- Inner half of a toy robot's left thigh. With the outer half it clamps the lever that swings the leg.
- Datum: the hip axis and the joint plane; x toward the other leg, y rearward, z up.
- Lever: a web at x = 0 to 1.8, between flanges 7.2 mm apart. The outer half's 4.4 mm bosses pass through it at y = -4.2, z = -20.5 and -30.3, and reach x = 2.6. They take 2.3 mm screws from this side.
- Lever and a levelling link enter from this side above z = -16, between y = -16.8 and 2.4. The link slides 1.7 mm each way.
- Shin: a socket at y -14.1 to -1.5, z -53.1 to -45.5, 3.1 mm deep, with a 3 mm key at (-10.4, -50). The link passes down through it.
- Pelvis: a wall at x = 10.9.
- Pull on the leg: 69 N, half on each key.
- 200,000 needed yearly.

What matters is a firm grip on the lever. Two screw tubes, 6.9 mm across, stand in the 7.2 mm channel between its flanges and press on the web. Each has a 4.5 mm socket, 1 mm deep, for the end of the outer half's boss. The screw heads lie in wells on the inner side, where they hardly show.

Above z = -16 the inner wall is cut away from y = -17.5 rearward, so lever and link can enter and move. The lower end is a hollow tenon that fits the shin's socket. A 3.06 mm hole in its 1.3 mm wall takes the key; half of 69 N there is 34.5 / (3 x 1.3) = 9 MPa. Its floor is open for the link.

ABS suits a visible shell that must also hold screws. Tubes, wells, window and tenon all draw sideways, so a two-part mould is enough. The shell bulges to x = 10.2, which leaves 0.7 mm to the pelvis. Panel lines are 0.3 mm deep.

CAD program (CadQuery, mm):

```python
"""Left thigh inner, drawn in its place in the robot: x from the robot's middle toward its left, y rearward, z up from the floor.
The brief's datum lies at (20.5, 2, 104) here, and its x runs the other way.
"""

import math
import cadquery as cq

WALL = 1.3
DRAFT = 1.0
CORE_DRAFT = 0.7
GROOVE, GROOVE_DEPTH = 0.6, 0.3  # panel lines
CLEAR_D, BOSS_D, WELL_D = 2.5, 4.4, 4.9
SPIGOT = 1.0  # depth of the socket for the other half's screw boss
SCREW_SEAT = SPIGOT + WALL  # from the tube's end, on the lever's web, to the screw's head
THIGH_X = 20.5
THIGH = [(57, -13.8, 2, 14.6, 29.8, 3.4), (63, -13.8, 2.2, 13.6, 30, 3.2), (67, -15.2, 3.8, 11.8, 30.3, 3), (71, -18.2, 5, 10.8, 30.5, 3), (76, -19.8, 6, 10.4, 30.4, 3.2),
         (82, -20.2, 6.6, 10.3, 29.7, 3.4), (87, -20, 7, 10.6, 29.2, 3.2), (92, -18.4, 7.2, 13.6, 27.8, 2.9), (95.6, -13.4, 7.1, 16.4, 25.2, 2.7), (98.4, -8, 4, 18, 22.8, 2.4)]
THIGH_LINES = [[(-24, 86.5), (-11, 86.5)], [(-16.6, 85.6), (-16.6, 80), (-17.8, 76.6), (-17, 73)], [(-9, 63), (5, 63)], [(-3, 65.6), (6, 66.4)], [(-3, 68), (7, 68.8)]]
THIGH_SCREWS, THIGH_WINDOW = [(-2.2, 83.5), (-2.2, 73.7)], (-15.5, 88)  # the window's front and sill
TENON = (-12, 0.4, 51, 59.4)  # the thigh's end inside the shin
TENON_X, TENON_PIN, KEY_D = 17.4, (-8.4, 54), 3
KNEE_TOP = 58.5
LEVER_X = (12.1, 13.9)
LEVER_T = LEVER_X[1] - LEVER_X[0]
LEVER_SEAT = THIGH_X - LEVER_T  # the tail's web, between the thigh's bosses


def slab(u0, u1, v0, v1, w0, w1, draft=DRAFT, radius=0, corners=None):
    """The oblong in y and z raised from x = w0 to w1. It narrows by the draft (widens, if that is negative)."""
    lean = math.tan(math.radians(draft)) * abs(w1 - w0)
    ends = []
    for inset in (0, lean):
        a, b, c, d = u0 + inset, u1 - inset, v0 + inset, v1 - inset
        end = cq.Sketch().polygon([(a, c), (b, c), (b, d), (a, d), (a, c)])
        if radius:
            end = end.vertices(corners).fillet(radius - inset)
        ends.append(end)
    return (
        cq.Workplane("YZ", origin=(w0, 0, 0))
        .placeSketch(ends[0], ends[1].moved(cq.Location((0, 0, w1 - w0))))
        .loft(ruled=True)
    )


def turned(centre, section):
    """A solid of revolution about the x direction through the centre, from its section (radius, depth)."""
    return (
        cq.Workplane("XY", origin=(0, *centre))
        .polyline([(w, r) for r, w in section])
        .close()
        .revolve(360, (0, 0), (1, 0))
    )


def line(path, w0, w1, width=GROOVE):
    """A narrow blade along an open path, for a panel line."""
    points = [complex(*p) for p in path]
    ways = [(b - a) / abs(b - a) for a, b in zip(points, points[1:])]
    across = [1j * width / 2 * (a + b) / (1 + (b / a).real) for a, b in zip(ways[:1] + ways, ways + ways[-1:])]
    edge = [p + n for p, n in zip(points, across)] + [p - n for p, n in zip(points, across)][::-1]
    return cq.Workplane("YZ", origin=(w0, 0, 0)).polyline([(p.real, p.imag) for p in edge]).close().extrude(w1 - w0)


def spaced(rows, count):
    """Rows at even steps, on curves that pass through the given ones and never overshoot them."""
    steps = [math.hypot(b[0] - a[0], max(abs(v - u) for u, v in zip(a[1:5], b[1:5]))) for a, b in zip(rows, rows[1:])]
    rates = [[(v - u) / h for u, v in zip(a, b)] for a, b, h in zip(rows, rows[1:], steps)]
    slopes = [rates[0], *([2 * p * q / (p + q) if p * q > 0 else 0 for p, q in zip(a, b)] for a, b in zip(rates, rates[1:])), rates[-1]]
    starts, out = [0], []
    for step in steps:
        starts.append(starts[-1] + step)
    for i in range(count):
        s = starts[-1] * i / (count - 1)
        k = min(sum(start <= s for start in starts) - 1, len(steps) - 1)
        t, h = (s - starts[k]) / steps[k], steps[k]
        out.append([(1 + 2 * t) * (1 - t) ** 2 * a + t * (1 - t) ** 2 * h * p + t * t * (3 - 2 * t) * b + t * t * (t - 1) * h * q
                    for a, b, p, q in zip(rows[k], rows[k + 1], slopes[k], slopes[k + 1])])
    return out


def shrunk(rows, wall):
    """The rows of the surface that lies one wall further in."""
    fine, out = spaced(rows, 300), []
    low, high = rows[0][0], rows[-1][0]
    for row in spaced(rows, 16):
        z = low + wall + (row[0] - low) * (high - low - 2 * wall) / (high - low)
        near = [(r, math.sqrt(max(wall ** 2 - (r[0] - z) ** 2, 0))) for r in fine if abs(r[0] - z) <= wall + 0.1]
        out.append([z, *(max(r[i] + d for r, d in near) if i % 2 else min(r[i] - d for r, d in near) for i in range(1, 5)), row[5]])
    return out


def body(rows, wall=0.0):
    """The inner half of a smooth body through the rows, drafted from the seam. With a wall: the room inside it, which reaches past the seam."""
    rows = spaced(shrunk(rows, wall) if wall else rows, 18)
    base, wires = THIGH_X + 0.4 * (wall > 0), []
    for k, (z, u0, u1, crown, _, fullness) in enumerate(rows):
        before, after = rows[max(k - 1, 0)], rows[min(k + 1, len(rows) - 1)]
        steep = min(math.hypot(1, max(abs(after[i] - before[i]) for i in (1, 2)) / (after[0] - before[0])), 4)
        middle = (u0 + u1) / 2
        handle = (2 ** (-1 / fullness) - 0.5) / 0.375
        rise = (crown - base) * handle
        lean = abs(rise) * math.tan(math.radians(1.5 * DRAFT)) * steep
        quarters = [
            [
                cq.Vector(base, u, z),
                cq.Vector(base + rise, u + math.copysign(lean, middle - u), z),
                cq.Vector(crown, middle + (u - middle) * handle, z),
                cq.Vector(crown, middle, z),
            ]
            for u in (u0, u1)
        ]
        wires.append(cq.Wire.assembleEdges([
            cq.Edge.makeBezier(quarters[0]),
            cq.Edge.makeBezier(quarters[1][::-1]),
            cq.Edge.makeLine(quarters[1][0], quarters[0][0]),
        ]))
    faces = sorted(cq.Solid.makeLoft(wires).Faces(), key=lambda f: abs(f.Center().x - base))
    flat = cq.Face.makeFromWires(faces[0].outerWire())
    solid = cq.Solid.makeSolid(cq.Shell.makeShell([flat, *faces[1:]])).fix()
    return cq.Workplane(obj=solid)


# A half of the left thigh. The leg lever and the link come in through a window in the inner half; two screws clamp the lever's web between the halves.
far = THIGH_X - 14
well_seat, well_end = LEVER_SEAT - SCREW_SEAT, LEVER_SEAT - 12

outside = body(THIGH)
groove_floor = body(THIGH, GROOVE_DEPTH)
for path in THIGH_LINES:
    outside = outside.cut(line(path, THIGH_X + 1, far).cut(groove_floor))
outside = outside.cut(slab(-26, 10, 50, KNEE_TOP + 0.2, THIGH_X + 1, far, -DRAFT))
outside = outside.union(slab(*TENON, THIGH_X, TENON_X, radius=1, corners="<Y"))

# Counterbores that take the screws' heads down to their seats
well_mouth = WELL_D / 2 + math.tan(math.radians(CORE_DRAFT)) * (well_seat - well_end)
for at in THIGH_SCREWS:
    outside = outside.cut(turned(at, [(0, well_seat), (WELL_D / 2, well_seat), (well_mouth, well_end), (0, well_end)]))

inside = body(THIGH, WALL)
inside = inside.cut(slab(-26 - WALL, 10 + WALL, 50 - WALL, KNEE_TOP + 0.2 + WALL, THIGH_X + 1, far, -DRAFT))
inside = inside.union(slab(TENON[0] + WALL, TENON[1] - WALL, TENON[2] + WALL, 63, THIGH_X + 1, TENON_X + WALL, radius=0.5))
inside = inside.union(
    cq.Workplane("YZ", origin=(THIGH_X, 0, 0))
    .center(*TENON_PIN)
    .circle((KEY_D + 0.06) / 2)
    .extrude(TENON_X - 1 - THIGH_X)
)
inside = inside.union(slab(TENON[0] + WALL + 0.05, TENON[1] - WALL - 1.5, 49, 53, THIGH_X + 1, THIGH_X - 0.6, 0))  # the link passes here

# The walls round those wells, each with a socket for the other half's boss and the screw's hole
socket, tube = BOSS_D / 2 + 0.05, WELL_D / 2 + 1
for at in THIGH_SCREWS:
    inside = inside.cut(turned(at, [
        (socket, LEVER_SEAT),
        (tube, LEVER_SEAT),
        (tube + 12 * math.tan(math.radians(CORE_DRAFT)), well_end),
        (CLEAR_D / 2, well_end),
        (CLEAR_D / 2, LEVER_SEAT - SPIGOT),
        (socket, LEVER_SEAT - SPIGOT),
    ]))
inside = inside.union(slab(THIGH_WINDOW[0], 9, THIGH_WINDOW[1], 102, THIGH_X + 1, far, 0.5))

result = outside.cut(inside)
```
